To win a puppet duel, this head has to burst a latex balloon about 65 mm across, even with a glancing hit. It is glued on the end of a 2.4 mm steel shaft, which enters 7 mm from the head's back face and has a 0.3 mm chamfer. The foremost point must lie at least 34 mm ahead of that face, so that the spear reaches its target.

The head meets thrusts of 10 N and side knocks of 3.9 N at the point. It is painted dark. Players are 14 or older, so a sharp point is allowed. The yearly need is 40,000.

A single point slides off a round skin, so I use three: a long middle prong and two tines that spread to 14 mm. The middle one reaches 35.5 mm from the back and ends 0.3 mm across.

A shape like this, at 40,000 a year, suits die-cast zinc. Every blade has a diamond section, widest at the parting plane, so both die halves draw off freely. At the middle prong's root, 12.5 mm from the back, a 3.9 N side knock gives 23 x 3.9 = 90 N mm. Even without help from the tines that is under 120 MPa, which zinc carries. The fine tip itself can still be blunted.

The socket is formed by a core drawn out backwards. It is 7 mm deep, 2.55 mm wide at the floor and opens at 1° a side to 2.8 mm, with room for paint and epoxy round the shaft. The ferrule around it is 4.1 mm thick, which leaves 0.65 mm of wall at the mouth, and carries three raised beads.

The model, in build123d:

```python
"""Spear head."""

import math
from build123d import *

SHAFT_D = 2.4
SOCKET_D, SOCKET_L, SOCKET_DRAFT = SHAFT_D + 0.15, 7, 1  # at its floor, with room for paint and epoxy
SOCKET_MOUTH = SOCKET_D + 2 * SOCKET_L * math.tan(math.radians(SOCKET_DRAFT))
FERRULE_D, FERRULE_L, HUB_D, HUB_X = 4.1, 8.5, 2.8, 12.5
BEAD_XS, BEAD_R, BEAD_RISE = (1.2, 3.2, 6.2), 0.8, 0.25
PRONG = [(11.5, 0, 1.2, 1.2), (15, 0, 1.8, 1.6), (19, 0, 1.3, 1.4), (23, 0, 1.4, 1.3), (26.5, 0, 1.1, 1.1), (30.5, 0, 1.7, 1.1), (35.5, 0, 0.15, 0.15)]
TINE = [(12, 0.4, 0.6, 0.6), (13.5, 1.9, 1.7, 1.1), (15.5, 3.8, 1.5, 1.1), (18, 4.8, 1.1, 0.9), (20.5, 5.6, 0.9, 0.75), (23, 6.8, 0.3, 0.3)]

with BuildPart() as head:
    with BuildSketch():  # beaded ferrule and its neck
        Polygon((0, 0), (HUB_X, 0), (HUB_X, HUB_D / 2), (FERRULE_L, FERRULE_D / 2), (0, FERRULE_D / 2), align=None)
        with Locations(*[(x, FERRULE_D / 2 + BEAD_RISE - BEAD_R) for x in BEAD_XS]):
            Circle(BEAD_R)
    revolve(axis=Axis.X)
    for rows, way in ((PRONG, 1), (TINE, 1), (TINE, -1)):  # blades with bevelled edges
        for x, y, w, t in rows:
            with BuildSketch(Plane.YZ.offset(x)):
                Polygon((way * y + w, 0), (way * y, t), (way * y - w, 0), (way * y, -t), align=None)
        loft(ruled=True)
    with BuildSketch(Plane.YZ):
        Circle(SOCKET_MOUTH / 2)
    extrude(amount=SOCKET_L, taper=SOCKET_DRAFT, mode=Mode.SUBTRACT)

result = head.part
```
